Two vacuum capacitors in an RF matching network stand in front of an earthed partition, with their drives in between. Six of these parts tie the capacitors' mounting sheets to the partition: four for the tuning capacitor, two for the other.

- The facing surfaces of mounting sheet and partition are 60 mm apart and parallel.
- Each sheet is 2 mm thick and has a 4.5 mm clearance hole on the part's axis. Both are reached from their outer sides only.
- The tuning capacitor's sheet is live, at 1.1 kV peak and 13.56 MHz. At least 5 mm must separate it from earthed metal.
- That capacitor weighs 0.7 kg and overhangs its sheet by 84 mm. Its four supports stand in two rows, 36 mm apart in height.
- The nearest screw head on the partition begins 9.2 mm from the axis.
- Air at up to 50 °C; the spacing must hold for years without retightening.
- 1,200 pieces a year.

Each post is a plain length of 12 mm PEEK rod, faced to 60 mm and tapped M4 at both ends. PEEK insulates with little loss at 13.56 MHz, and it creeps far less under a tightened screw than PTFE would.

The load is small. The capacitor's weight acts about 60 + 2 + 42 = 104 mm from the partition, so 6.9 N x 104/36 = 20 N is shared by two posts in each row. The 12 mm diameter leaves 4 mm of wall round the M4 thread and 3 mm to the nearest screw head.

The threads are 11 mm deep, with 2.5 mm of drilled hole beyond for chips. An M4 x 12 screw through a 2 mm sheet and a 0.5 mm washer enters 9.5 mm, so it clamps before it reaches the end of the thread. The two holes leave 60 - 2 x 13.5 = 33 mm of solid PEEK between them, far above the 5 mm asked for. Both ends are alike, so a post cannot be fitted the wrong way round.

CAD program (OpenSCAD, mm):

```openscad
// Post.

$fn = 96;

SHEET = 2;
PARTITION_Y = 230;  // its rear face
PARTITION_FRONT = PARTITION_Y - SHEET;
MOUNT_Y = 166;  // drive-end face of both capacitors
POST = 12;
POST_LONG = PARTITION_FRONT - MOUNT_Y - SHEET;
TAP_DEEP = 11;  // blind threads
CHIP_ROOM = 2.5;
UP = [0, 0, 0];
DOWN = [180, 0, 0];
eps = 0.01;

// A tapped blind hole below z = 0, with the rest of its drilled core.
module blind_thread(size, core, deep = TAP_DEEP) {
    translate([0, 0, -deep])
        cylinder(d = size, h = deep + eps);
    translate([0, 0, -deep - CHIP_ROOM])
        cylinder(d = core, h = CHIP_ROOM + 1);
}

module post() {
    difference() {
        translate([0, 0, -POST_LONG])
            cylinder(d = POST, h = POST_LONG);
        rotate(UP)
            blind_thread(4, 3.3);
        translate([0, 0, -POST_LONG])
            rotate(DOWN)
                blind_thread(4, 3.3);
    }
}

post();
```
